A dark trim piece that fills an opening low in the front of a toy robot's blue torso. Datum: the torso's upright axis, at the level of the pelvis's flat top; y forward, z up.

- Opening: 22.2 mm wide at the bottom and 16.8 mm at the top, 5.8 mm high, open below. The torso's face there lies 29.4 mm forward at the bottom and 30 mm at the top, and is gently curved.
- The pelvis's top, 1.5 mm thick, has a 2.5 mm hole at y = 25.2.
- The torso's two halves close round the piece from the sides after it has been set on the pelvis.
- It must not fall out or push in when a child handles the robot.
- No tools or glue.
- 100,000 a year, in another colour than torso and pelvis.

The opening narrows upward, and that does half the work. A plate of the same shape, with 0.1 mm of gap all round, can't rise once the torso has closed over it, and the pelvis carries it from below.

What remains is movement in and out. A foot 8 mm wide and 1.5 mm thick runs inward from the plate's lower edge and lies on the pelvis. A 2.4 mm peg under it drops into the hole. The peg is 1.8 mm long, so it passes right through the pelvis's top, and a lead-in helps it find the hole.

A pull at the plate's top can't tip the peg out. The plate would have to turn over the pelvis's front edge, and its lower corners, which the bow sets about 3 mm behind that edge, would have to rise. The opening's slanting sides let them rise 0.2 mm at most, so the plate stops within 0.2 / 3 = 0.07 rad, or 4°. The peg, 4 mm behind the edge, has then risen by less than 0.3 mm, and 1.5 mm of it is still in the hole.

The plate is about 2 mm thick and bowed to a 42 mm radius. Its front lies 29.8 mm forward, within about 0.5 mm of the torso's face, so there is little edge for fingers to catch.

ABS matches the surfaces around it. The mould parts on the underside, the peg draws downward, and the gate goes on the foot, where the torso hides it.

CAD program (build123d, mm):

```python
"""Belly insert. Z runs up the torso's axis, with the pelvis's top at Z = 86.5; forward is -Y."""

import math
from build123d import *

WALL = 1.5
LONG_DRAFT = 0.6  # tall bosses and deep cores
LEAD = 0.3  # lead-in chamfers
STRAIGHT = 2.9  # the length of a pin or socket that grips, and has no draft
SLOPE = math.tan(math.radians(LONG_DRAFT))
TORSO_Z = 86.5
TORSO_TOP = 118.4
BELLY_FOOT, BELLY_TOP, BELLY_H, BELLY_BOW, BELLY_T, BELLY_PEG = 11, 8.3, 5.7, 42, 2, (0, -25.2)
PEG_D = 2.4
TORSO_ROWS = [(TORSO_Z - 2, -29.2, 29.2, -33.2, 33.2, 2.15, 0), (93, -30, 30, -33.7, 33.7, 2.2, 0), (103, -30, 29, -34.2, 34.2, 2.25, 0),
              (111, -29.8, 26.5, -34.4, 34.4, 2.35, 0), (TORSO_TOP + 1, -29, 22, -34, 34, 2.5, 0)]


def meet(p, r, q, s, side):
    """The point that lies r from p and s from q, to the left (1) or right (-1) of the line from p to q."""
    p, q = Vector(p), Vector(q)
    span, way = (q - p).length, (q - p).normalized()
    along = (r * r - s * s + span * span) / (2 * span)
    return p + way * along + Vector(-way.Y, way.X) * side * math.sqrt(r * r - along * along)


def lobed(lobes, inset=0.0):
    """A face round lobes (x, y, radius, link), anticlockwise; link is the radius of the tangent arc to the next lobe: above 0 it bulges, below 0 it is hollow, 0 is straight."""
    runs = []
    for (x, y, r, link), (u, v, s, _) in zip(lobes, lobes[1:] + lobes[:1]):
        p, q = Vector(x, y), Vector(u, v)
        if link:
            sign = math.copysign(1, link)
            centre = meet(p, abs(link - r), q, abs(link - s), sign)
            out, into = (p - centre).normalized() * sign, (q - centre).normalized() * sign
            edge = Edge.make_three_point_arc(p + out * (r - inset), centre + (out + into).normalized() * (link - inset), q + into * (s - inset))
        else:
            way, lean = (q - p).normalized(), (r - s) / (q - p).length
            out = into = way * lean + Vector(way.Y, -way.X) * math.sqrt(1 - lean * lean)
            edge = Edge.make_line(p + out * (r - inset), q + into * (s - inset))
        runs.append((edge, out, into, q, s - inset))
    edges = []
    for (edge, _, into, centre, r), (after, out, *_) in zip(runs, runs[1:] + runs[:1]):
        turn = (math.atan2(out.Y, out.X) - math.atan2(into.Y, into.X)) % math.tau
        edges += [edge, Edge.make_three_point_arc(edge @ 1, centre + into.rotate(Axis.Z, math.degrees(turn / 2)) * r, after @ 0)]
    return Face(Wire(edges))


def panel(x0, x1, y0, y1, r, inset=0.0):
    """A rectangle with round corners."""
    return lobed([(x1 - r, y0 + r, r, 0), (x1 - r, y1 - r, r, 0), (x0 + r, y1 - r, r, 0), (x0 + r, y0 + r, r, 0)], inset)


def flat(*points):
    return Face(Wire.make_polygon(points))


def slab(face, z0, z1, draft=0.0):
    """The face laid at z0 and drawn to z1; with draft it narrows on the way."""
    face, way = Pos(0, 0, z0) * face, Vector(0, 0, z1 - z0)
    if not draft:
        return Solid.extrude(face, way)
    return Solid.extrude_taper(face if face.normal_at().dot(way) > 0 else -face, way, draft)


def turned(profile, at=(0, 0)):
    """The profile (radius, z) revolved about Z through at."""
    return Pos(at[0], at[1]) * Solid.revolve(flat(*[(r, 0, z) for r, z in profile]), 360, Axis.Z)


def peg(d, root, end, at=(0, 0)):
    """A pin with a lead-in at its end; it is straight over its last few millimetres, and drafted from there to its root."""
    way, rest = math.copysign(1, end - root), abs(end - root) - STRAIGHT
    taper = [(d / 2 + rest * SLOPE, root), (d / 2, end - way * STRAIGHT)] if rest > 0.1 else [(d / 2, root)]
    return turned([(0, root), *taper, (d / 2, end - way * LEAD), (d / 2 - LEAD, end), (0, end)], at)


def belly_outline(gap):
    """Through the torso's front, from inside to outside."""
    foot, top = BELLY_FOOT + gap, BELLY_TOP + gap
    high = TORSO_Z + BELLY_H + gap
    face = flat((-foot, 0, TORSO_Z - gap), (foot, 0, TORSO_Z - gap), (top, 0, high), (0, 0, high + top * SLOPE), (-top, 0, high))
    return Pos(0, -20) * Solid.extrude(face, (0, -15, 0))


front = TORSO_ROWS[1][2] - 0.2
with BuildPart() as belly:
    add(turned([(BELLY_BOW - BELLY_T - 0.2, TORSO_Z), (BELLY_BOW, TORSO_Z), (BELLY_BOW - 0.1, TORSO_Z + BELLY_H + 1), (BELLY_BOW - BELLY_T, TORSO_Z + BELLY_H + 1)], (0, BELLY_BOW - front)))
    add(belly_outline(0), mode=Mode.INTERSECT)
    add(slab(panel(-4, 4, 1 - front, BELLY_PEG[1] + 2, 1), TORSO_Z, TORSO_Z + WALL))
    add(peg(PEG_D, TORSO_Z, TORSO_Z - WALL - LEAD, BELLY_PEG))

result = belly.part
```
